- Takes drive from a motor pinion and turns a quadcopter's propeller, which a parent must be able to replace.
- Datum: rotor axis; height 0 is the top face of the upper bush (2.5 mm outside).
- Pinion: acetal, 9 teeth, module 0.3, 20°, shift +0.3, axis 5.7 away, from −0.3 to 2.7.
- Shaft: 1.46 in diameter up to 0.6, then a short shoulder and a knurled end, 1.36 over the crests, up to 4.2. It is pressed in from below.
- Propeller: hub 4.3 in diameter, underside at 5.0. Its socket is 2.9 round with flats 2.5 apart, 3.3 deep, with a groove 1.2 wide and 0.8 deeper along the flats. A 1.4 x 5 tapping screw has its head seat at 9.9.
- Peak torque 3.0 mN m, up to 15,000 rpm, about 0.25 N of lift; runs dry.
- Yearly need: 800,000.

The pinion and centre distance give 29 teeth with a shift of −0.3. At peak they carry 3.0 mN m / 4.35 mm = 0.69 N, so a 1.6 mm face in PA6 is enough, and it stays inside the pinion's width.

Gear, hub and propeller stem are one moulding, so torque crosses no extra joint. The bore is 1.28 mm, and the shaft's knurl bites into it over about 3.1 mm. A cone below the bore stops the shaft's shoulder, which sets the axial float. The boss ends 0.05 mm above the bush and carries the rotor's weight at rest.

The stem is 2.8 mm across with flats 2.4 mm apart, a slip fit in the propeller. A 1.1 mm pilot hole runs down it to the shaft's end and gives the screw 3.4 mm of grip. The mould's gate sits on the stem's end, away from the teeth, and its stub stands free in the propeller's groove.

CAD program (CadQuery, mm):

```python
"""Main gear, about the rotor axis. The upper bush's top face, height 0 in the brief, is at z = 21.2 here."""

import math
import cadquery as cq

LEAD_IN = 0.3
PILOT_D = 1.1
PLATE_TOP = 21.0
MODULE = 0.3
GEAR_TEETH = 29
SHIFT = 0.3
PRESSURE_ANGLE = 20
GEAR_TOOTH = (0.9, 1.2, 0.055)
GEAR_Z = 21.6
GEAR_W = 1.6
BUSH_D = 2.5
BUSH_PROUD = 0.2
SHAFT_D = 1.5
SHAFT_PLAY = 0.04
SHAFT_TOP = 25.4
KNURL_BLANK_D = 1.28
SHAFT_STEP = 21.8
STEP_H = 0.2
STEM_D = 2.8
STEM_FLAT = 1.2
STEM_TOP = 29.5
HUB_D = 4.3
HUB_BOTTOM = 26.2


def polar(radius, angle):
    return radius * math.cos(math.radians(angle)), radius * math.sin(math.radians(angle))


def turned(*outline):
    """A solid of revolution about z, through corners (radius, height)."""
    return cq.Workplane("XZ").polyline(outline).close().revolve(360, (0, 0, 0), (0, 1, 0))


def bore(d, mouth, floor, lead=LEAD_IN):
    """A straight hole from the height mouth to the height floor, with a lead-in."""
    way = math.copysign(lead, floor - mouth)
    return turned((0, mouth), (d / 2 + lead / 2, mouth), (d / 2, mouth + way), (d / 2, floor), (0, floor))


def gear_outline(plane, teeth, shift, addendum, dedendum, thinning):
    """Involute teeth, with one tooth on +x."""
    pitch_r, pressure = MODULE * teeth / 2, math.radians(PRESSURE_ANGLE)
    base_r, tip_r, root_r = pitch_r * math.cos(pressure), pitch_r + MODULE * (addendum + shift), pitch_r - MODULE * (dedendum - shift)
    thickness = MODULE * (math.pi / 2 + 2 * shift * math.tan(pressure)) - thinning

    def half_angle(r):
        roll = math.acos(min(1, base_r / r))
        return math.degrees(thickness / 2 / pitch_r + math.tan(pressure) - pressure - math.tan(roll) + roll)

    mid_r = (max(root_r, base_r) + tip_r) / 2
    outline = plane.moveTo(*polar(root_r, -half_angle(root_r)))
    for k in range(teeth):
        at, step = 360 * k / teeth, 360 / teeth
        outline = (
            outline
            .threePointArc(polar(mid_r, at - half_angle(mid_r)), polar(tip_r, at - half_angle(tip_r)))
            .lineTo(*polar(tip_r, at + half_angle(tip_r)))
            .threePointArc(polar(mid_r, at + half_angle(mid_r)), polar(root_r, at + half_angle(root_r)))
        )
        if k < teeth - 1:
            outline = outline.lineTo(*polar(root_r, at + step - half_angle(root_r)))
    return outline.close()


def stem_section(plane):
    """The gear's stem, whose two flats drive the propeller."""
    r = STEM_D / 2
    x = math.sqrt(r**2 - STEM_FLAT**2)
    return (
        plane
        .moveTo(-x, -STEM_FLAT)
        .lineTo(x, -STEM_FLAT)
        .threePointArc((r, 0), (x, STEM_FLAT))
        .lineTo(-x, STEM_FLAT)
        .threePointArc((-r, 0), (-x, -STEM_FLAT))
        .close()
    )


boss, web = PLATE_TOP + BUSH_PROUD + 0.05, GEAR_Z + GEAR_W
teeth = gear_outline(cq.Workplane("XY", origin=(0, 0, GEAR_Z)), GEAR_TEETH, -SHIFT, *GEAR_TOOTH).extrude(GEAR_W)
hub = turned((0, boss), (BUSH_D / 2, boss), (BUSH_D / 2 + 0.2, GEAR_Z), (HUB_D / 2 + 0.9, web), (HUB_D / 2, web + 1), (HUB_D / 2 - 0.1, HUB_BOTTOM), (0, HUB_BOTTOM))
stem = (
    stem_section(cq.Workplane("XY", origin=(0, 0, HUB_BOTTOM)))
    .extrude(STEM_TOP - HUB_BOTTOM)
    .faces(">Z").edges().chamfer(LEAD_IN / 2)
)
part = teeth.union(hub).union(stem)

# The knurl bites into the bore; the shaft's shoulder stops in the cone below it, which sets the end float
shank, seat = (SHAFT_D - SHAFT_PLAY) / 2, KNURL_BLANK_D / 2
part = part.cut(turned((0, boss), (shank + 0.1, boss), (shank, SHAFT_STEP), (seat, SHAFT_STEP + STEP_H), (seat, SHAFT_TOP + 0.1), (0, SHAFT_TOP + 0.1)))
part = part.cut(bore(PILOT_D, STEM_TOP, SHAFT_TOP))

result = part
```
